Front half of a reception robot's head. Origin at the head's centre, on the ear axis: x left, y rearward, z up.

- The rear half meets it at y = 0. Four strips, glued inside this half along the seam, take the rear half's screws; the lower two are also screwed to the head's bracket. Its outside is a barrel round x: radius 110 mm at the middle, curving at 130 mm radius into 24° cones toward the ears.
- Ear cups close over its ends from x = ±120 outward; a soft ring there presses on an edge at about x = ±125.
- A neck about 81 mm in diameter enters from below.
- Lit eyes at x = ±52, z = 0: a 25.8 mm nose from inside, seated on a flat whose front is at y = -88.
- A camera's 5 mm lens ends at (0, -92, -59), looking 18° up.
- Two microphones at (±50, -66, -75).
- Technicians work inside from above; a separate crown, 160 mm wide, hides that opening.
- Visitors see it close up. 200 a year.

Visitors look straight at this piece, so its outer face comes from the tool: ABS, vacuum-formed in a hollow mould and painted. The sheet stretches to nearly twice the area of the mould's mouth, so a mean wall of 2.5 mm takes 5 mm sheet. The split at y = 0 is the barrel's widest plane, so the half draws out of the mould rearward.

Each eye sits in a dish with a flat floor at y = -88 and walls that open at 30°, which gives draft and a bonding seat round the 26 mm lens hole. Plain rims would be close to square on the ear side, and sheet does not fill a sharp corner of a hollow mould, so the dishes' rims are rounded to 2.5 mm, as much as the wall. The mouth hides the camera. It is a routed smile 30 mm wide and 10 mm deep, and the lens stands in it.

The neck opening is 85 mm across, about 2 mm clear all round. The top opening is 124 mm wide, enough for a driver to reach the screws inside, and still well under the crown. The ends are trimmed at x = ±125, where the ears' soft rings press on them. Two 2 mm ports serve the microphones, low on the face where they hardly show.

CAD program (CadQuery, mm):

```python
"""Face shell."""

import math
import cadquery as cq

WALL = 2.5
BOND = 0.2
BUTT = BOND / 2
HEAD_R, HEAD_ARC, HEAD_CONE, HEAD_X, COLLAR_R = 110, 130, 24, 125, 42.5
EYE_X = 52
EYE_Y = -88
EYE_D = 26
EYE_FLOOR_R = 14.5
EYE_CONE = 30
MOUTH_W, MOUTH_Z, MOUTH_H, MOUTH_R = 32, -55, 10, 1.6
LID_R = 62
PORT_D, PORT_X, PORT_WAY = 2, 50, (66, -75)  # four microphones listen through the head's underside; y and z of their line
SIDES = (1, -1)


def tan(degrees):
    return math.tan(math.radians(degrees))


def spot(x, way):
    """Where a line from the head's axis at x, within its arc, leaves it: z along the normal, x level."""
    way = cq.Vector(*way).normalized()
    normal = cq.Vector(x, 0, 0) + way * math.sqrt(HEAD_ARC**2 - x**2)
    point = normal + way * (HEAD_R - HEAD_ARC)
    return cq.Plane(point, cq.Vector(0, 0, 1).cross(normal), normal)


def head_body(out=0):
    reach, r = HEAD_X + 12, HEAD_ARC + out
    x, y = r * math.sin(math.radians(HEAD_CONE)), HEAD_R - HEAD_ARC + r * math.cos(math.radians(HEAD_CONE))
    end = y - (reach - x) * tan(HEAD_CONE)
    return (
        cq.Workplane("XY")
        .moveTo(-x, y)
        .threePointArc((0, HEAD_R + out), (x, y))
        .lineTo(reach, end)
        .lineTo(reach, 0)
        .lineTo(-reach, 0)
        .lineTo(-reach, end)
        .close()
        .revolve(360, (0, 0, 0), (1, 0, 0))
    )


def face_body(depth):
    """The head with its two eye dishes, depth under its outer face."""
    r = EYE_FLOOR_R + depth * tan(45 - EYE_CONE / 2)
    dish = (
        cq.Workplane("XZ")
        .polyline([(0, -depth), (r, -depth), (r + (30 + depth) * tan(EYE_CONE), 30), (0, 30)])
        .close()
        .revolve(360, (0, 0, 0), (0, 1, 0))
    )
    if depth:
        dish = dish.faces("<Z").edges().fillet(depth)
    dish = dish.rotate((0, 0, 0), (1, 0, 0), 90)
    body = head_body(-depth)
    for s in SIDES:
        body = body.cut(dish.translate((s * EYE_X, EYE_Y, 0)))
    if depth < WALL:  # the dishes' rims, rounded so that the sheet fills the mould
        body = body.edges("%BSPLINE").fillet(WALL - depth)
    return body


mouth = (
    cq.Workplane("XZ")
    .moveTo(-MOUTH_W / 2, MOUTH_Z)
    .lineTo(MOUTH_W / 2, MOUTH_Z)
    .threePointArc((0, MOUTH_Z - MOUTH_H), (-MOUTH_W / 2, MOUTH_Z))
    .close()
    .extrude(HEAD_R)
    .edges("|Y")
    .fillet(MOUTH_R)
)

eye_holes = (
    cq.Workplane("XZ", origin=(0, EYE_Y, 0))
    .pushPoints([(s * EYE_X, 0) for s in SIDES])
    .circle(EYE_D / 2)
    .extrude(5, both=True)
)
FACE_PORTS = [spot(s * PORT_X, (0, -PORT_WAY[0], PORT_WAY[1])) for s in SIDES]

front = (
    cq.Workplane("XY")
    .box(2 * HEAD_X, 2 * HEAD_R, 4 * HEAD_R, centered=(True, False, True))
    .translate((0, -2 * HEAD_R - BUTT, 0))
)

shell = (
    face_body(0)
    .cut(face_body(WALL))
    .intersect(front)
    .cut(cq.Workplane("XY").circle(COLLAR_R).extrude(-2 * HEAD_R))
    .cut(cq.Workplane("XY").circle(LID_R).extrude(2 * HEAD_R))
    .cut(eye_holes)
)
for port in FACE_PORTS:
    shell = shell.cut(cq.Workplane(port).circle(PORT_D / 2).extrude(12, both=True))

result = shell.cut(mouth)
```
